Background: a loader's vertical ram ends its travel on rubber-like buffers, two above its housing and two below. Each buffer needs a support that reaches inward from the housing's side wall.

Requirements, measured from the wall's inner face:
- buffer axis 15 inward; buffer 25 across, with an M6 stud 8 long;
- the wall is 25 thick and has a pocket in its end, 35 wide at its floor, 7 deep and 21 long from the inner face, with two M6 threads 12.5 outward and 18 apart;
- the buffer's seat stands no more than 10 beyond the wall's end;
- 2.6 kN on the buffer when a late stop squeezes it fully;
- nothing but the buffer may stand above the seat;
- oil mist; 480 pieces a year.

The buffer pushes 15 mm inside the wall, so this is a short cantilever. I cut it from 35 x 15 mm bright S235 flat bar: the bar's width already fits the pocket, and only sawing, tapping, countersinking, tumbling and zinc plating remain.

At the wall's edge the moment is 2,600 x 15 = 39 N m. A section of 35 x 15 mm has 1,310 mm³, so the stress is 30 MPa. The same moment pulls on the two screws, 12.5 mm behind the edge: 2,600 x 15 / 12.5 = 3.1 kN, or 1.6 kN each, which M6 takes easily.

Of the 15 mm, 7 mm lie in the pocket and 8 mm stand proud. The piece is 48 mm long: 12.5 mm beyond the buffer's axis, so its end is flush with the buffer, and 35.5 mm the other way, which stops 0.5 mm short of the pocket's end. The screws are countersunk to keep the top clear.

The model, in build123d:

```python
"""Buffer plate. The origin is on the buffer's axis, on the underside, which lies on the pocket's floor. x runs outward, with the wall's inner face at x = 15; z runs toward the buffer."""

from functools import cache
from build123d import *

def grid(us, vs):
    return [(u, v) for u in us for v in vs]


def both(half, middle=0):
    return [middle - half, middle + half]


CLEAR = {3: 3.4, 4: 4.5, 5: 5.5, 6: 6.6, 8: 9, 10: 11}  # ISO 273
SINK = 2.24  # ISO 10642: the head's diameter over the thread's
BUFFER_D = 25
HOUSING_W = 240
SIDE_T = 25
SIDE_U = (HOUSING_W - SIDE_T) / 2
BUFFER_U = 80
HOLDER_L = 48
HOLDER_W = 35
HOLDER_T = 15
HOLDER_HOLES = both(9)
HOLDER_IN = BUFFER_D / 2
HOLDER_SCREWS = grid([SIDE_U - BUFFER_U], HOLDER_HOLES)
UP, DOWN = (Align.CENTER, Align.CENTER, Align.MIN), (Align.CENTER, Align.CENTER, Align.MAX)


def facing(way, at=0):
    """The face square to an axis, such as "-Y", that lies at that coordinate; with the place of a spot on it, given in the other two coordinates."""
    axis = "XYZ".index(way[1])
    normal = [(way[0] == "+") * 2 - 1 if k == axis else 0 for k in range(3)]
    return lambda spot: Location(Plane((*spot[:axis], at, *spot[axis:]), z_dir=normal))


def holes(face, spots, d, deep):
    with Locations(*map(face, spots)):
        Cylinder(d / 2, deep, align=DOWN, mode=Mode.SUBTRACT)


def countersunk(face, spots, m, through):
    holes(face, spots, CLEAR[m], through)
    with Locations(*map(face, spots)):
        Cone(m / 2, SINK * m / 2, (SINK - 1) * m / 2, align=DOWN, mode=Mode.SUBTRACT)


@cache
def make_buffer_plate():
    with BuildPart() as plate:
        with Locations((HOLDER_L / 2 - HOLDER_IN, 0, 0)):
            Box(HOLDER_L, HOLDER_W, HOLDER_T, align=UP)
        holes(facing("+Z", HOLDER_T), [(0, 0)], 6, HOLDER_T)
        countersunk(facing("+Z", HOLDER_T), HOLDER_SCREWS, 6, HOLDER_T)
    return plate.part


result = make_buffer_plate()
```
